The rear end of a linear module holds a belt drive in an open chamber. This part closes it, as a guard that needs a tool to remove; it comes off to check the belt.

- Housing face: 210 x 72.5 with R0.5 corners, flat, with a rim of 4 along the long sides.
- M4 threads, 10 deep, from the face's middle: at -95 along, ±18.25 across; at +95 along, ±10.5 across.
- Nothing inside comes nearer than 13 to the face.
- Fitters' hands pass the outer edges.
- 1,000 a year; visible, among anodised parts.

A flat plate is enough, since nothing inside reaches the face. It is laser-cut from 2.5 mm 5052-H32 sheet. At this volume that needs no press tool.

The plate has the housing's full outline, 210 x 72.5, so it covers the rim on every side. Four 4.5 holes take button-head M4 screws, whose low heads add only 2.2 outside.

The outer edge is where hands pass, so it is rounded with R2 on a fixture plate after cutting. That leaves 0.5 of straight edge against the housing. The plate is then anodised like the parts around it.

The four corners have R0.5 like the housing's. Square ones would each keep a sharp upright edge, 0.5 high, that stands 0.2 out past the housing's rounded corner and runs on up the mitre. The laser cuts the corners round, and the mitres above them are broken with a file to the same R0.5 before anodising.

The two screw pairs have different spacings, so the lid fits only one way round or turned over about its long axis, and the rounded edge shows which face goes out.

The part in OpenSCAD (millimetres):

```openscad
// Belt lid.

$fn = 96;

CLEAR_4 = 4.5;
TOP_Z = 73.5;
HOUSING_W = 210;
HOUSING_Z0 = 1;
HOUSING_H = TOP_Z - HOUSING_Z0;
HOUSING_EDGE_R = 0.5;  // the lid's corners follow the housing's
LID_T = 2.5;
LID_R = 2;
LID_SCREW_SPAN = 190;
LID_PITCH_NEAR = 36.5;
LID_PITCH_FAR = 21;
LID_HOLES = [
    for (row = [[-1, LID_PITCH_NEAR], [1, LID_PITCH_FAR]], up = [-1, 1])
        [row[0] * LID_SCREW_SPAN / 2, up * row[1] / 2]
];
eps = 0.01;

// Hole from the current height down, open at both ends
module drill(d, depth) {
    translate([0, 0, -depth - eps])
        cylinder(d = d, h = depth + 2 * eps);
}

// Section of the lid above its straight edge, short of each side by the corners' radius
module lid_section(width) {
    x = width / 2 - HOUSING_EDGE_R - LID_R;
    step = 360 / $fn;
    polygon(concat(
        [for (a = [0 : step : 90]) [x + LID_R * cos(a), LID_R * sin(a)]],
        [for (a = [90 : step : 180]) [-x + LID_R * cos(a), LID_R * sin(a)]]
    ));
}

module lid() {
    difference() {
        // The disc adds the straight edge, and rounds the corners and the mitres above them
        minkowski() {
            intersection() {
                rotate([90, 0, 0])
                    linear_extrude(HOUSING_H + 2, center = true)
                        lid_section(HOUSING_W);
                rotate([90, 0, 90])
                    linear_extrude(HOUSING_W + 2, center = true)
                        lid_section(HOUSING_H);
            }
            cylinder(r = HOUSING_EDGE_R, h = LID_T - LID_R);
        }
        for (p = LID_HOLES)
            translate([p[0], p[1], LID_T])
                drill(CLEAR_4, LID_T);
    }
}

lid();
```
